Behind the sloping front of a robot's body, one part must join the front panel to the two side wings and hide the 5 mm seams between them. Positions are from the centreline and up the slope, which is 394 mm long. The wings are flat out to ±235 and carry M4 studs at ±188 (70) and ±205 (230, 365), which may stand 2.5 mm off after welding. The panel's M4 studs, with 5.5 mm base flanges, are true: ±163 (195, 265), ±88 (349), ±120 (40). The seams wander between ±140 and ±185. A screen case of 266 x 168 mm passes through at 230, sound slots fill ±69 by ±17.5 round 349, and two sensor beams cross the lower edge at ±167. It carries the 1.2 kg screen and a visitor's press of 50 N, indoors, in 50 robots a year.

Everything it touches lies in one plane, so the frame is a flat sheet of 2 mm 5052-H32, cut by laser and powder-coated, with no bend. It is 444 x 390 mm and reaches to ±222, so it laps the wings by more than 30 mm beyond the seams and closes them from behind.

The two sets of studs get different holes. The panel's studs are true and pass 6 mm holes, just over their flanges, so they place the panel. The wings' studs scatter by 2.5 mm each way, so their holes are 5.5 + 5 = 10.5 mm and need wide washers.

The screen's opening leaves 0.5 mm all round its case. The sound slots open into a window of 142 x 40 mm, and two notches, 28 mm wide, let the beams out below. A third window, 200 x 90 mm, lies under the screen.

CAD program (build123d, mm):

```python
"""Front frame. Ties the two wings and the front panel together, and closes the seams from behind. The wings' studs may stand 2.5 mm off in any direction, under wide washers."""

from math import radians, tan
from build123d import *

SKIN_T = 2
FRONT_FOOT = (-341, 241)
FRONT_L = 394
SCREEN_V = 230
SCREEN_CASE = (266, 168, 34)
GRILLE_V = 349
WING_STUDS = [(s * x, v) for s in (-1, 1) for x, v in ((188, 70), (205, 230), (205, 365))]
BRACKET_STUDS = [(s * 163, SCREEN_V + v) for s in (-1, 1) for v in (-35, 35)]
AUDIO_STUDS = [(s * 88, GRILLE_V) for s in (-1, 1)]
CHIN_STUDS = [(s * 120, 40) for s in (-1, 1)]
STUD_FLANGE, STUD_HOLE = 5.5, 6
SHELL_PLAY = 2.5
DROP_AT = (142, 263)
DROP_SPLAY = 18
DROP_WAY = 28
CUT = Mode.SUBTRACT


def block(x0, x1, y0, y1, z0, z1, r=0, mode=Mode.ADD, plane=Plane.XY):
    """A block between two corners, with its upright edges rounded."""
    with BuildSketch(plane.offset(z0)) as base:
        with Locations(((x0 + x1) / 2, (y0 + y1) / 2)):
            RectangleRounded(abs(x1 - x0), abs(y1 - y0), r) if r else Rectangle(abs(x1 - x0), abs(y1 - y0))
    extrude(base.sketch, z1 - z0, mode=mode)


def pad(size, centre, z0, z1, r=0, mode=Mode.ADD, plane=Plane.XY):
    block(centre[0] - size[0] / 2, centre[0] + size[0] / 2, centre[1] - size[1] / 2, centre[1] + size[1] / 2, z0, z1, r, mode, plane)


def bosses(points, d, z0, z1, plane=Plane.XY, mode=Mode.ADD):
    with Locations(*[plane.location * Pos(u, v, (z0 + z1) / 2) for u, v in points]):
        Cylinder(d / 2, abs(z1 - z0), mode=mode)


def holes(points, d, z0, z1, plane=Plane.XY):
    bosses(points, d, z0, z1, plane, CUT)


def beam_ways(y):
    """Where the floor sensors' beams cross the body's front or back at that distance from the middle."""
    return [s * (DROP_AT[0] + (y - DROP_AT[1]) * tan(radians(DROP_SPLAY))) for s in (-1, 1)]


SCREEN_WAY = (SCREEN_CASE[0] + 1, SCREEN_CASE[1] + 1)

through = (-2 * SKIN_T, -SKIN_T)
with BuildPart() as frame:
    block(-222, 222, 1, FRONT_L - 3, *through, 4)
    pad(SCREEN_WAY, (0, SCREEN_V), *through, 3, CUT)
    pad((142, 40), (0, GRILLE_V), *through, 4, CUT)
    pad((200, 90), (0, 72), *through, 10, CUT)
    for x in beam_ways(-FRONT_FOOT[0]):
        pad((DROP_WAY, 20), (x, 0), *through, 4, CUT)
    holes(WING_STUDS, STUD_FLANGE + 2 * SHELL_PLAY, *through)
    holes(BRACKET_STUDS + AUDIO_STUDS + CHIN_STUDS, STUD_HOLE, *through)

result = frame.part
```
